The sloping face of an autosampler's head carries its keys, display and mains switch, under a printed film. Positions are (across, up the slope), from the middle and the head's lower edge.

Interfaces:
- Side plates 242 apart.
- Head floor at 2.7 up, running back at 87.4° to the face; M4 screws from below, 63.5 each side, 12.6 behind the face.
- Roof cover's underside at 129.3, at 90.8° to the face; a rail lies 2 below it. M3 screws from above, 63.5 each side, 15.3 behind. The welded rail may be off by half a millimetre.
- Sixteen keys, 11.5 × 8, in a 4 × 4 grid of 19.05 pitch centred at (56.9, 62.9).
- Display window 68 × 17 at (-68.7, 102.3).
- Snap-in switch, cut-out 17.4 × 27.4 at (-84.3, 43.7).
- Key board behind, on M3 points at (37.85 and 75.95, 43.85 and 81.95) and (-110, -27 and 21, 102.3).
- An earth connection.

Fingers push on it all day. 300 a year.

Pushing on the keys tries to tip the face inward, so it needs support at the top as well as the bottom. Four tabs, each 24 wide and 21 long, are bent back from the one sheet. Two stand on the head floor with pressed M4 nuts. Two are held between the rail and the roof cover. The upper holes are 4.5 for M3 screws, which takes up the rail's error.

The sheet is 2 mm 5052-H32, laser-cut, bent and anodised. The face is 241.2 × 126, with a seam of 0.4 at the sides and 0.3 at top and bottom. Notches beside the tabs keep the bends from tearing the face.

Key openings are 12.3 × 8.8, which is 0.4 clear all round. The display opening has 0.3 round its window. Seven pressed standoffs carry the board and end flush in the sheet, so the film covers them. A pressed M4 stud takes the earth lead; its seat is masked on both sides of the sheet, since anodising insulates.

CAD program (build123d, mm):

```python
"""Control panel. The face, with two tabs that stand on the head floor and two that lie between the head rail and the cover.
The origin is on the bench, under the middle of the housing's front edge; y runs back and z up. Positions on the face count from (0, 155.4, 252.9)."""

from math import atan2, cos, degrees, hypot, radians, sin
from build123d import *

WIDTH, DEPTH, HEIGHT = 248, 419, 384
SIDE_T = 3
INSIDE = WIDTH / 2 - SIDE_T
SEAM = 0.4
PANEL_HALF = INSIDE - SEAM
SIDE_REAR = 330
CHIN = (151, 254)
PEAK = (182.5, HEIGHT)
LEAN = degrees(atan2(PEAK[0] - CHIN[0], PEAK[1] - CHIN[1]))
ROOF_FALL = degrees(atan2(HEIGHT - SIDE_REAR, DEPTH - PEAK[0]))
WALL_T = 2
FLOOR_LIP = (151.3, 254.4)
FLOOR_FALL = 11
HEAD_SCREW_X, HEAD_SCREW_BACK = 63.5, 17
COVER_T = 1.5
COVER_DROP = 3
COVER_LIP = 1.8
ROOF_SCREW_BACK = 18
PANEL_T, OVERLAY_T, PANEL_RECESS = 2, 0.25, 4.3
TAB_W, TAB_L = 24, 21
KEY_PITCH = 19.05
KEYPAD = (56.9, 62.9)
KEY = (11.5, 8)
KEY_R = 2
KEY_HOLE = (KEY[0] + 0.8, KEY[1] + 0.8, KEY_R + 0.4)
KEYS = [(KEYPAD[0] + KEY_PITCH * (i - 1.5), KEYPAD[1] + KEY_PITCH * (j - 1.5)) for j in range(4) for i in range(4)]
DISPLAY_AT = (-68.7, 102.3)
FILTER = (68, 17)
ROCKER_AT = (-84.3, 43.7)
ROCKER_CUT = (17.4, 27.4)
PANEL_HOLES = [(KEYPAD[0] + i * KEY_PITCH, KEYPAD[1] + j * KEY_PITCH) for i in (-1, 1) for j in (-1, 1)] + [(x, DISPLAY_AT[1]) for x in (-110, -27, 21)]
PANEL_EARTH_AT = (-60, 72)
CLEAR = {3: 3.4, 4: 4.5, 5: 5.5}
CLINCH = {3: (4.2, 6.3, 1.5), 4: (5.4, 7.9, 2)}
STANDOFF_D = 4.2


def along(point, angle, length):
    return point[0] + length * cos(radians(angle)), point[1] + length * sin(radians(angle))


def meet(a, angle_a, b, angle_b):
    """Where two lines cross, each given by a point and a direction."""
    run = ((b[0] - a[0]) * sin(radians(angle_b)) - (b[1] - a[1]) * cos(radians(angle_b))) / sin(radians(angle_b - angle_a))
    return along(a, angle_a, run)


def pair(x, *rest):
    return [(-x, *rest), (x, *rest)]


def slope(point, angle):
    """The plane through a point (y, z) that rises rearward by the angle."""
    return Plane((0, *point), x_dir=(1, 0, 0), z_dir=(0, -sin(radians(angle)), cos(radians(angle))))


FACE_RISE = 90 - LEAN
FACE_ORIGIN = along(CHIN, -LEAN, PANEL_RECESS)
PANEL_ORIGIN = along(FACE_ORIGIN, -LEAN, OVERLAY_T)
FLOOR_TOP = along(FLOOR_LIP, 90 - FLOOR_FALL, WALL_T)
ROOF_LIP = meet(along(PEAK, -90 - ROOF_FALL, COVER_DROP), -ROOF_FALL, along(CHIN, -LEAN, COVER_LIP), FACE_RISE)
ROOF_UNDER = along(ROOF_LIP, -90 - ROOF_FALL, COVER_T)
PANEL_FOOT = meet(PANEL_ORIGIN, FACE_RISE, FLOOR_TOP, -FLOOR_FALL)
PANEL_HEAD = meet(PANEL_ORIGIN, FACE_RISE, ROOF_UNDER, -ROOF_FALL)
PANEL_U = [hypot(p[0] - PANEL_ORIGIN[0], p[1] - PANEL_ORIGIN[1]) + gap for p, gap in ((PANEL_FOOT, 0.3), (PANEL_HEAD, -0.3))]
FACE, FLOOR, ROOF = slope(FACE_ORIGIN, FACE_RISE), slope(FLOOR_LIP, -FLOOR_FALL), slope(ROOF_LIP, -ROOF_FALL)


def bent_section(line, thickness):
    """Section of a bent sheet, inner radii one thickness. The metal lies to the left of the line."""
    ways = [degrees(atan2(b[1] - a[1], b[0] - a[0])) for a, b in zip(line, line[1:])]
    back = [along(line[0], ways[0] + 90, thickness)]
    back += [meet(along(p, u + 90, thickness), u, along(p, v + 90, thickness), v) for p, u, v in zip(line[1:], ways, ways[1:])]
    back += [along(line[-1], ways[-1] + 90, thickness)]
    with BuildSketch() as section:
        Polygon(*line, *back[::-1], align=None)
        for front, rear, u, v in zip(line[1:], back[1:], ways, ways[1:]):
            outer, inner = (front, rear) if sin(radians(v - u)) > 0 else (rear, front)
            fillet(section.vertices().sort_by_distance(inner)[0], thickness)
            fillet(section.vertices().sort_by_distance(outer)[0], 2 * thickness)
    return section.sketch


def panel_openings(play=0):
    with BuildSketch() as openings:
        with Locations(*KEYS):
            RectangleRounded(*KEY_HOLE)
        with Locations(ROCKER_AT):
            RectangleRounded(ROCKER_CUT[0] + play, ROCKER_CUT[1] + play, 0.5)
    return openings.sketch


line = [along(PANEL_HEAD, -ROOF_FALL, TAB_L), PANEL_HEAD, PANEL_FOOT, along(PANEL_FOOT, -FLOOR_FALL, TAB_L)]
front = FACE.offset(-OVERLAY_T)
with BuildPart() as panel:
    with BuildSketch(front):
        with Locations((0, sum(PANEL_U) / 2)):
            Rectangle(2 * PANEL_HALF, PANEL_U[1] - PANEL_U[0])
        with Locations(*[p for u in PANEL_U for p in pair(HEAD_SCREW_X, u)]):
            Rectangle(TAB_W + 2 * PANEL_T, 6 * PANEL_T, mode=Mode.SUBTRACT)
    extrude(amount=-PANEL_T)
    with BuildSketch(Plane.YZ.offset(-HEAD_SCREW_X), Plane.YZ.offset(HEAD_SCREW_X)):
        add(bent_section(line, PANEL_T))
    extrude(amount=TAB_W / 2, both=True)
    with BuildSketch(front):
        add(panel_openings())
        with Locations(DISPLAY_AT):
            RectangleRounded(FILTER[0] + 0.6, FILTER[1] + 0.6, 1.3)
        with Locations(*PANEL_HOLES):
            Circle(STANDOFF_D / 2)
        with Locations(PANEL_EARTH_AT):
            Circle(2)
    extrude(amount=-PANEL_T, mode=Mode.SUBTRACT)
    with BuildSketch(FLOOR.offset(WALL_T)):
        with Locations(*pair(HEAD_SCREW_X, HEAD_SCREW_BACK)):
            Circle(CLINCH[4][0] / 2)
    extrude(amount=PANEL_T, mode=Mode.SUBTRACT)
    with BuildSketch(ROOF.offset(-COVER_T)):
        with Locations(*pair(HEAD_SCREW_X, ROOF_SCREW_BACK)):
            Circle(CLEAR[4] / 2)  # wide, to take up the welded housing's scatter
    extrude(amount=-PANEL_T, mode=Mode.SUBTRACT)

result = panel.part
```
